- Holds an electrical junction box beside a ceiling joist, where a fitter opens it from the room below.
- Datum: middle of the box's back; x away from the joist, y along it.
- Box: 80 x 80 mm, hung lid down, with 5 mm screws through its lugs at x = ±50, y = 0. Their nuts sit on top and need room for a socket.
- Joist: 38 mm wide, centreline at x = -79.5, its underside level with the ceiling. Timber screws are 4.8 x 50 mm.
- Load: box and cords under 0.5 kg; allow a 50 N pull at the box's middle.
- Damp, ammonia, hosing.
- Quantity: 1,000 a year.

A flat plate is enough: it laps under the joist at one end and leaves the box's nuts in free space beside the timber. It is 2.5 mm galvanised steel, laser-cut, with no bends.

The outline is 153.5 x 60 mm with 12 mm corners, and runs 12 mm past the outer holes at each end.

A downward pull bends the plate most at the timber screws, where 50 N on a 79.5 mm arm is 4 N·m. Less the two holes, the section there is 49 x 2.5 mm, and that gives 78 MPa, so the plate springs back after a tug.

Two screws, 36 mm apart along the joist, keep the plate from swinging. The pull pries on them: the plate's heel is only 12 mm behind, so each sees about 190 N, which 47 mm of thread in timber can hold.

All four holes are 5.5 mm and fit both kinds of screw.

The model, in FreeCAD:

```python
"""Box plate. Carries the junction box beside the joist. Origin: the middle of the box's back"""

import FreeCAD as App
import Part
from FreeCAD import Vector

SIDES = (-1, 1)
CLEAR_5 = 5.5
JOIST_X = 609.5
BEAM_T = 2.5
BOX_X, BOX_Y = -530, -575  # the box's middle, on axes that put the joist's centreline at x = -JOIST_X
BOX_SCREW_Y = 50
BOX_PLATE_W, BOX_PLATE_EDGE, BOX_PLATE_SCREW = 60, 12, 18
BOX_SCREWS = [(BOX_X + s * BOX_SCREW_Y, BOX_Y) for s in SIDES]
BOX_PLATE_SCREWS = [(-JOIST_X, BOX_Y + s * BOX_PLATE_SCREW) for s in SIDES]

length = JOIST_X + BOX_X + BOX_SCREW_Y + 2 * BOX_PLATE_EDGE

plate = Part.makeBox(
    length,
    BOX_PLATE_W,
    BEAM_T,
    Vector(BOX_SCREW_Y + BOX_PLATE_EDGE - length, -BOX_PLATE_W / 2, 0),
)
corners = [e for e in plate.Edges if e.BoundBox.ZLength > BEAM_T / 2]
plate = plate.makeFillet(BOX_PLATE_EDGE, corners)

holes = [
    Part.makeCylinder(CLEAR_5 / 2, BEAM_T, Vector(x - BOX_X, y - BOX_Y, 0))
    for x, y in BOX_SCREWS + BOX_PLATE_SCREWS
]

result = plate.cut(holes)
Part.show(result)
```
